A servo motor's housing, 78 mm square with relieved corners, needs a rear end that carries the rear bearing and the holding brake; 3,000 a year are wanted. From the housing's rear face, which has a 68 H6 bore and M4 threads at 34.5 and 21 mm from the centre planes every 90°, the 12 x 28 x 8 bearing lies 4 to 12 mm behind, must float axially and brings 0.5 kN. The 60 mm brake seats 2 mm behind that face with a 27.98 x 1.2 mm pilot, three M3 threads on a 53 mm circle at 30°, 150° and 270°, and 3 N m of torque; a rear plate with a 36 H6 bore 5.4 mm deep seats 8 mm behind, with M3 screws on a 58 mm circle at 15°, 135° and 255°, and a lead bush snaps into a 2 mm wall, 32 mm from the axis at 75°, through a 10 mm hole with flats 9 mm apart.

Bearing and brake must share one axis, so a single 28 H6 bore, 11 mm long, takes both: the brake's pilot at its front, the floating bearing behind.

The blank is die-cast A380 with 1.5° draft, which gives outline and hub without milling at this volume. Turning finishes the seats.

A 67.98 mm spigot, 3 mm long, centres the shield in the housing. Inside it a 64 mm pocket leaves 2 mm round the brake and a 6 mm floor, enough for countersunk brake screws and for the rear plate's threads. The hub is 35.98 mm across and 5 mm long, with a 4 mm wall round the bearing.

The floor is too thick for the bush to snap behind. A 13 mm pocket from inside thins it to 2 mm there, and the flats keep the lead from twisting.

The model, in CadQuery:

```python
"""Rear shield."""

import math
import cadquery as cq

CLEAR = {3: 3.4, 4: 4.5, 6: 6.6}
SINK_D = 6.8
LEAD_IN = 0.5
EDGE_BREAK = 0.3
PILOT_PLAY = 0.02
CAST_DRAFT = 1.5
SPIGOT_L = 3
CASE_SCREW = (34.5, 21)
CASE_SCREWS = [
    CASE_SCREW,
    (-CASE_SCREW[1], CASE_SCREW[0]),
    (-CASE_SCREW[0], -CASE_SCREW[1]),
    (CASE_SCREW[1], -CASE_SCREW[0]),
]
BODY_W = 78
BODY_LAND = 51
BODY_WAIST_D = 80
BODY_R = 3
BODY_BORE = 68
SHIELD_T = 8
SHIELD_BLEND = 7
SHIELD_POCKET_D, SHIELD_FLOOR = 64, 2
SHIELD_HUB_D, SHIELD_HUB_L = 36, 5
REAR_BEARING = (12, 28, 8)  # 6001
LEAD_TURN, LEAD_R = -15, 32  # the leads leave a little beyond the top
BUSH_HOLE = 10
BUSH_FLATS = 9
BUSH_CORNER_R = 2
BUSH_WALL = 2
LEAD_POCKET_D = 13
PLATE_CIRCLE, PLATE_ANGLES = 58, (30, 150, 270)
BRAKE_CIRCLE = 53
BRAKE_MOUNT_ANGLES = (45, 165, 285)


def polar(radius, angle):
    return radius * math.cos(math.radians(angle)), radius * math.sin(math.radians(angle))


def on_circle(diameter, angles):
    return [polar(diameter / 2, a) for a in angles]


def section(corners):
    """Half section of a round piece. A corner is (r, z), or (r, z, "C", chamfer), or (r, z, "R", radius)."""
    points = [c[:2] for c in corners]
    sketch = cq.Sketch().polygon(points + points[:1])
    for r, z, kind, size in (c for c in corners if len(c) == 4):
        corner = sketch.reset().vertices(cq.selectors.NearestToPointSelector((r, z, 0)))
        if kind == "C":
            corner.chamfer(size)
        else:
            corner.fillet(size)
    return sketch.reset()


def body_outline(blend=BODY_R):
    """The square with relieved corners that housing and rear shield share; blend rounds the roots of its lobes."""
    return (
        cq.Sketch()
        .circle(BODY_WAIST_D / 2)
        .rect(BODY_W, BODY_LAND)
        .rect(BODY_LAND, BODY_W)
        .rect(BODY_W, BODY_W, mode="i")
        .clean()
        .reset()
        .vertices("not (>X or <X or >Y or <Y)")
        .fillet(blend)
        .reset()
        .vertices(">X or <X or >Y or <Y")
        .fillet(BODY_R)
        .reset()
    )


SHIELD_SPIGOT = [((BODY_BORE - PILOT_PLAY) / 2, -SPIGOT_L, "C", LEAD_IN), ((BODY_BORE - PILOT_PLAY) / 2, 0)]
SHIELD_BORE = [(SHIELD_POCKET_D / 2, -SPIGOT_L, "C", LEAD_IN), (SHIELD_POCKET_D / 2, SHIELD_FLOOR, "R", 0.8), (REAR_BEARING[1] / 2, SHIELD_FLOOR, "C", EDGE_BREAK),
               (REAR_BEARING[1] / 2, SHIELD_T + SHIELD_HUB_L, "C", LEAD_IN)]
SHIELD_HUB = [((SHIELD_HUB_D - PILOT_PLAY) / 2, SHIELD_T + SHIELD_HUB_L, "C", LEAD_IN), ((SHIELD_HUB_D - PILOT_PLAY) / 2, SHIELD_T)]
LEAD_HOLE = polar(LEAD_R, 90 + LEAD_TURN)
BRAKE_SCREWS = on_circle(BRAKE_CIRCLE, [a + LEAD_TURN for a in BRAKE_MOUNT_ANGLES])
PLATE_SCREWS = on_circle(PLATE_CIRCLE, [a + LEAD_TURN for a in PLATE_ANGLES])

core = (
    cq.Workplane("XZ")
    .placeSketch(section([SHIELD_SPIGOT[0], *SHIELD_BORE, *SHIELD_HUB, (SHIELD_SPIGOT[1][0], SHIELD_T)]))
    .revolve(360, (0, 0, 0), (0, 1, 0))
)

lead_pocket = (
    cq.Workplane("XY", origin=(*LEAD_HOLE, SHIELD_T - BUSH_WALL))
    .circle(LEAD_POCKET_D / 2)
    .extrude(-SHIELD_T - SPIGOT_L)
)

half_flat = math.sqrt(BUSH_HOLE**2 - BUSH_FLATS**2) / 2
bush_hole = (
    cq.Workplane(cq.Plane(origin=(*LEAD_HOLE, SHIELD_T), xDir=(*polar(1, LEAD_TURN), 0), normal=(0, 0, 1)))
    .moveTo(half_flat, -BUSH_FLATS / 2)
    .threePointArc((BUSH_HOLE / 2, 0), (half_flat, BUSH_FLATS / 2))
    .lineTo(-half_flat, BUSH_FLATS / 2)
    .threePointArc((-BUSH_HOLE / 2, 0), (-half_flat, -BUSH_FLATS / 2))
    .close()
    .extrude(-BUSH_WALL)
    .edges("|Z")
    .fillet(BUSH_CORNER_R)
)

shield = (
    cq.Workplane("XY")
    .placeSketch(body_outline(SHIELD_BLEND))
    .extrude(SHIELD_T, taper=CAST_DRAFT)
    .faces("|Z")
    .edges()
    .chamfer(EDGE_BREAK)
    .cut(cq.Workplane("XY").circle(SHIELD_POCKET_D / 2 + 1).extrude(2 * SHIELD_T, both=True))
    .union(core)
    .cut(lead_pocket)
    .cut(bush_hole)
    .copyWorkplane(cq.Workplane("XY", origin=(0, 0, SHIELD_T)))
    .pushPoints(CASE_SCREWS)
    .hole(CLEAR[4])
    .pushPoints(BRAKE_SCREWS)
    .cskHole(CLEAR[3], SINK_D, 90)
    .pushPoints(PLATE_SCREWS)
    .hole(3)
)

result = shield
```
